The back wall of a shaker's box, where its two cables plug in. Datum: the middle of the lower edge, seen from outside.
- It lies on a welded frame 726 wide and 214 high, with M4 threads at (±217/±346, 17) and (0/±217/±346, 197).
- Power socket at (120, 110): 38.1 mm body, four M3 fixings on a 34.9 mm square.
- Signal socket at (185, 110): 28.6 mm body, four M3 fixings on a 27 mm square.
- Both sockets go in from outside, and no hand reaches behind the panel once it is on.
- An M6 earth stud at (300, 80) points inward.
- Loads: a hand pulling at the plugs, about 100 N.
- People touch its edges. Dry, dusty room; 20 a year.

This is a flat closure with a few accurate openings, so I cut it by laser from 2 mm 5052 sheet, 726 × 214 mm, to the frame's outline. The frame backs its upper and lower edges, where nine M4 screws hold it, and a 100 N pull at a plug needs no folded stiffeners.

The socket openings are 38.6 and 29.1 mm, half a millimetre over the bodies. Round each are four 4.2 mm holes for self-clinching M3 nuts. The nuts stay in the sheet, so a socket can be changed from outside without reaching behind. At least 2.4 mm of metal remains between these holes and the opening.

A 6 mm hole takes the pressed-in earth stud, near the signal socket. The sheet stays bare, so stud and frame make good contact. Its edges are broken after cutting, because hands touch them.

CAD program (OpenSCAD, mm):

```openscad
// Rear panel.

$fn = 96;
eps = 0.01;

CLEAR_M4 = 4.5;
CLINCH_HOLE = 4.2;
STUD_D = 6;
PANEL_STUD = [-300, 80];
SIGNAL_PLUG_THREAD = 28.6;
STAGE_PLUG_THREAD = 38.1;
// MS3102 sockets in the rear panel: x, plug thread, bolt pitch
STAGE_INLETS = [
    [-120, STAGE_PLUG_THREAD, 34.9],  // power
    [-185, SIGNAL_PLUG_THREAD, 27],   // signal
];
INLET_Z = 110;
INLET_PLAY = 0.5;
BOX_W = 730;
FRAME_H = 214;
SKIN_T = 2;
FRAME_W = BOX_W - 2 * SKIN_T;
PANEL_X = [217, 346];
PANEL_EDGE = 17;

TOP_PANEL_X = [-PANEL_X[1], -PANEL_X[0], 0, PANEL_X[0], PANEL_X[1]];
LOW_PANEL_X = [-PANEL_X[1], -PANEL_X[0], PANEL_X[0], PANEL_X[1]];

module drill(at, d) {
    translate([at[0], at[1], -eps])
        cylinder(d = d, h = SKIN_T + 2 * eps);
}

module panel_holes() {
    for (x = TOP_PANEL_X) drill([x, FRAME_H - PANEL_EDGE], CLEAR_M4);
    for (x = LOW_PANEL_X) drill([x, PANEL_EDGE], CLEAR_M4);
}

module inlet_holes(x, thread, pitch) {
    drill([x, INLET_Z], thread + INLET_PLAY);
    for (dx = [-pitch / 2, pitch / 2], dy = [-pitch / 2, pitch / 2])
        drill([x + dx, INLET_Z + dy], CLINCH_HOLE);
}

module front_panel() {
    difference() {
        translate([-FRAME_W / 2, 0, 0])
            cube([FRAME_W, FRAME_H, SKIN_T]);
        panel_holes();
    }
}

module rear_panel() {
    difference() {
        front_panel();
        for (inlet = STAGE_INLETS)
            inlet_holes(-inlet[0], inlet[1], inlet[2]);
        drill([-PANEL_STUD[0], PANEL_STUD[1]], STUD_D);
    }
}

rear_panel();
```
